This pinion shaft brings a motor's drive into a robot wrist. Positions run along its axis from the wrist's mounting face, forward positive.

It turns in two 6003 bearings (17 × 35 × 10), at 52 to 62 and 103 to 113, and drives a wheel of module 1.5, 91 teeth, at 85 to 101, with axes 81.75 apart. Another wheel, 139.5 across, turns on that same axis at 64 to 81, and you must pass it. A 17 mm lip seal sits at −17 to −10. At the rear a loose sleeve, with a socket for 18 teeth of module 0.8, is sprung forward until its end rests on your shaft at −30; it covers the 36 mm behind.

The shaft is pushed in from the front through the rear bearing, and the seal follows from behind. Peak torque is 24 Nm, at 6,600 rpm, in oil. 300 a year.

Centres of 81.75 with a 91-tooth wheel call for 18 teeth, 30 mm over the tips. They run from 84 to 102, 1 mm past the wheel on each side. The tooth force is 24 / 0.0135 = 1,780 N, and bending about 1,780 / (16 × 1.5) × 2.9 = 215 N/mm². That suits 16MnCr5, hobbed and case hardened.

The second wheel's rim passes 12 mm from this axis. The shaft between bearing and teeth is therefore 22 in diameter, which clears it by 1 mm and still gives both bearings a shoulder.

The bearing seats are ground to 17.01. Behind the rear seat the shaft is 16.9, so it slips through that bearing and grips only at the end, and the seal runs there too.

At the rear are 20 mm of spline, 16 over the tips, then a 12 mm neck where the cutter runs out. The step at −30 stops the sleeve, and a short cone leads the seal on.

The model, in CadQuery:

```python
"""A4 pinion."""

import math
import cadquery as cq


def polar(radius, angle):
    return radius * math.cos(math.radians(angle)), radius * math.sin(math.radians(angle))


class Gear:
    def __init__(self, module, teeth, backlash):
        self.module = module
        self.teeth = teeth
        self.backlash = backlash  # taken off each tooth
        self.tip = module * (teeth / 2 + 1)
        self.root = module * (teeth / 2 - 1.25)


LEAD = 0.5
TIGHT = 0.01
BEARING_6003 = (17, 35, 10)
WRIST_SPLINE = Gear(0.8, 18, 0.03)
WRIST_PINION = Gear(1.5, 18, 0.04)
BODY_FLOOR = 62
SPUR_FLOOR = 103
PINION_END, SPLINE_LENGTH, RUN_OUT, SPLINE_NECK = -60, 20, 10, 12
PINION_TEETH = (84, 102)
SPLINE_TO = PINION_END + SPLINE_LENGTH
SHAFT_TO = SPLINE_TO + RUN_OUT
SHAFT_END = SPUR_FLOOR + BEARING_6003[2]
TRACK_TO = BODY_FLOOR - BEARING_6003[2] - 1

SEAT_17 = 17 + TIGHT
TRACK_17 = 16.9
SHOULDER = 22


def flank(gear):
    """Radii from root to tip, each with half the tooth's angle there."""
    pitch, pressure = gear.module * gear.teeth / 2, math.radians(20)
    base = pitch * math.cos(pressure)
    half = (math.pi * gear.module / 2 - gear.backlash) / 2 / pitch + math.tan(pressure) - pressure
    radii = [base + (gear.tip - base) * part for part in (0, 0.4, 1)]
    points = [(r, math.degrees(half - math.tan(a := math.acos(base / r)) + a)) for r in radii]
    return [(gear.root, points[0][1])] + points


def teeth(gear, z0, z1):
    """The gaps between involute teeth, to cut from a blank turned to the tip circle; one tooth is centred on +x."""
    points, pitch = flank(gear), 360 / gear.teeth
    gaps = cq.Workplane("XY", origin=(0, 0, z0)).circle(gear.tip + 1)
    for k in range(gear.teeth):
        up, down = ([polar(r, k * pitch + way * a) for r, a in points] for way in (-1, 1))
        gaps = gaps.lineTo(*up[0]) if k else gaps.moveTo(*up[0])
        gaps = (
            gaps.lineTo(*up[1])
            .threePointArc(up[2], up[3])
            .lineTo(*down[3])
            .threePointArc(down[2], down[1])
            .lineTo(*down[0])
        )
    return gaps.close().extrude(z1 - z0)


# half section of (radius, height)
section = [
    (0, PINION_END),
    (WRIST_SPLINE.tip - LEAD, PINION_END),
    (WRIST_SPLINE.tip, PINION_END + LEAD),
    (WRIST_SPLINE.tip, SPLINE_TO),
    (SPLINE_NECK / 2, SPLINE_TO),
    (SPLINE_NECK / 2, SHAFT_TO),
    (WRIST_SPLINE.tip, SHAFT_TO),  # a cone, over which a seal slides
    (TRACK_17 / 2, SHAFT_TO + 1.5),
    (TRACK_17 / 2, TRACK_TO),
    (SEAT_17 / 2, TRACK_TO),
    (SEAT_17 / 2, BODY_FLOOR),
    (SHOULDER / 2, BODY_FLOOR),
    (SHOULDER / 2, PINION_TEETH[0]),
    (WRIST_PINION.tip, PINION_TEETH[0]),
    (WRIST_PINION.tip, PINION_TEETH[1]),
    (SHOULDER / 2, PINION_TEETH[1]),
    (SHOULDER / 2, SPUR_FLOOR),
    (SEAT_17 / 2, SPUR_FLOOR),
    (SEAT_17 / 2, SHAFT_END - LEAD),
    (SEAT_17 / 2 - LEAD, SHAFT_END),
    (0, SHAFT_END),
]

pinion = (
    cq.Workplane("XZ")
    .polyline(section)
    .close()
    .revolve(360, (0, 0, 0), (0, 1, 0))
    .cut(teeth(WRIST_PINION, *PINION_TEETH))
    .cut(teeth(WRIST_SPLINE, PINION_END, SPLINE_TO))
)

result = pinion
```
